- Anchors the lower eye of a hydraulic lift cylinder to a chassis beam, one lug on each side of the eye.
- From the pin's axis: the beam's upright face is 175 mm behind and runs from 23 mm below to 180 mm above, with corners of 19 mm radius.
- Pin 40 mm in diameter. The eye is 60 mm wide.
- The barrel, 115 mm in diameter and so wider than the gap between the lugs, starts 54 mm from the axis. It swings from 38 to 61 degrees above level, leaning away from the beam.
- The cylinder pushes with 82 kN at 38 degrees, on two lugs, some 90,000 times; rarely 126 kN.
- A pin keeper needs two M10 threads 50 mm apart, 30 mm from the axis, on whichever side suits.
- 96 a year; the chassis is too large to bore.

The push bends the lug down and back, so it wants a deep root and a small nose. The root is 174 mm high and covers the beam's whole flat face, which takes the load toward both flanges.

The nose has a 50 mm radius and so stays inside the 54 mm where the barrel begins. From it the top edge slopes up gently to a knee 115 mm behind the axis, about 15 mm under the barrel's corner at its steepest, then rises sharply to the root.

At the knee the section is 110 mm high. With 41 kN per lug in 19 mm S355 it sees about 115 MPa of compression at its lower edge and 85 MPa of tension at the knee. The knee is a sharp inner corner that raises the tension locally, so it is the place to watch in fatigue tests.

The keeper's threads sit on the beam side, where there is most metal. The lug is laser-cut, bored to 40.3 mm, tumbled and welded in on a mandrel.

The model, in build123d:

```python
"""Cylinder lug."""

import math
from build123d import *

T19 = 19.05
MANDREL_PLAY = 0.3  # a fixed pin in lugs that are bored first and then welded in on a mandrel
LEAD = 1  # lead-in chamfer
ARM_HALF = 1000
CENTRE_Y = -1780
ANGLE = 24.5
LUG_REACH = 105
KEEPER_W = 30
KEEPER_PITCH = 50
KEEPER_BITE = 5
FOOT_Y = CENTRE_Y - ARM_HALF * math.cos(math.radians(ANGLE))
PIVOT_FACE = FOOT_Y - LUG_REACH
RAM_BASE = (-2620, 112)
RAM_PIN = 40
RAM_LUG_R = 50
RAM_LUG_ROOT = (-9, 165)
RAM_LUG_KNEE = (-115, 87)


def keeper_offset(pin):
    """From a pin's axis to its keeper's screws."""
    return pin / 2 - KEEPER_BITE + KEEPER_W / 2


def keeper_holes(pin, turn=0, out=0):
    """A keeper's two screws, on the +y side of the pin, then turned about it."""
    spots = [Vector(i * KEEPER_PITCH / 2, keeper_offset(pin) + out).rotate(Axis.Z, turn) for i in (-1, 1)]
    return [(p.X, p.Y) for p in spots]


BASE_KEEPER_TURN = 75

root, (low, high) = PIVOT_FACE - RAM_BASE[0], RAM_LUG_ROOT
with BuildPart() as part:
    with BuildSketch():
        with BuildLine():
            nose = CenterArc((0, 0), RAM_LUG_R, -103, 176)
            Polyline(nose @ 1, RAM_LUG_KNEE, (root, high), (root, low), nose @ 0)
        make_face()
    extrude(amount=T19, dir=(0, 0, 1))
    Hole((RAM_PIN + MANDREL_PLAY) / 2)
    chamfer(part.edges(Select.LAST).filter_by(GeomType.CIRCLE), LEAD)
    with Locations(*keeper_holes(RAM_PIN, BASE_KEEPER_TURN)):
        Hole(10 / 2)  # M10

result = part.part
```
